Purge gas enters or leaves a wafer pod through this part, which seals between the port's nozzle and the pod. Datum: its lower face; heights upward.

- The nozzle presses on the lower face and needs a flat 20 mm across with an opening of 5 to 7 in the middle.
- The pod's base has a 22 mm hole; the ledge round it, out to 30 across, supports the part at 12.5.
- The pod's socket is 25.6 across from 13.2 up to a ceiling at 17.7. The ceiling is open inside 21 mm.
- A filter disc, 25 x 0.3, lies against the ceiling and must be sealed at its edge.
- A check valve, 15 across at its foot, 14.6 at its head and 13 high, sits inside and must neither leak round its side nor drop out; it may face either way.
- Gas at up to 50 mbar, traces of HF and chlorine, washing at 60 °C.
- Make 120,000 a year.

One rubber piece can seal to nozzle, socket, filter and valve. FKM stands the acid traces, and compression moulding suits a round part with small undercuts.

The lower face is 21 mm across with a 6 mm hole, and its 1.6 mm floor carries the valve. The bore is 14.6, so it grips the valve's 15 mm foot by 0.2 mm a side. A lip 0.5 mm smaller in radius closes over the valve's end; it stretches to let the valve in.

The upper band is 26.4 across, squeezed 0.4 mm a side in the socket. Above it a narrow rim, 22 to 24.8 across, presses the filter's edge against the ceiling, outside the 21 mm opening.

The ledge does not bear on the whole shoulder but on a narrow bead that stands 1 mm proud and is squeezed by 0.4 mm. The bead gives way to the spread in the ledge's height and still keeps the rim pressed up.

The model, in OpenSCAD:

```openscad
// Purge grommet. Its face takes the port's nozzle. The base bears on a bead under its shoulder, its band seals in the socket, and its rim clamps the filter.

$fn = 96;

DOOR_Z = 166.5;
SOCKET_D = 25.6;
SOCKET_Z = 21.7 - DOOR_Z;
FRONT_DECK = 16.5;
GROMMET_D = 21;
GROMMET_H = 17.5;
GROMMET_FLOOR = 1.6;
GROMMET_SQUEEZE = 0.4;
NOZZLE_D = 6;
FILTER_D = 25;
FILTER_T = 0.3;
FILTER_SQUEEZE = 0.08;
NOZZLE_Z = SOCKET_Z - FILTER_T + FILTER_SQUEEZE - GROMMET_H;
VALVE_D = 15;
VALVE_H = 13;

r = GROMMET_D / 2;
bore = VALVE_D / 2 - 0.2;
band = SOCKET_D / 2 + GROMMET_SQUEEZE;
rim = FILTER_D / 2 - 0.1;
ledge = FRONT_DECK - DOOR_Z - NOZZLE_Z;
lip = GROMMET_FLOOR + VALVE_H;

bead = [
    [r, ledge + 0.6],
    [r + 0.8, ledge + 0.6],
    [r + 1.2, ledge - GROMMET_SQUEEZE],
    [r + 1.8, ledge - GROMMET_SQUEEZE],
    [r + 2.2, ledge + 0.6]
];
head = [
    [band, ledge + 1],
    [band, GROMMET_H - 2],
    [rim, GROMMET_H - 1],
    [rim, GROMMET_H],
    [rim - 1.4, GROMMET_H]
];

rotate_extrude()
    polygon(concat(
        [[NOZZLE_D / 2, 0], [r, 0]],
        bead,
        head,
        [
            [bore - 0.5, lip + 0.8],
            [bore - 0.5, lip],
            [bore, lip],
            [bore, GROMMET_FLOOR],
            [NOZZLE_D / 2, GROMMET_FLOOR]
        ]
    ));
```
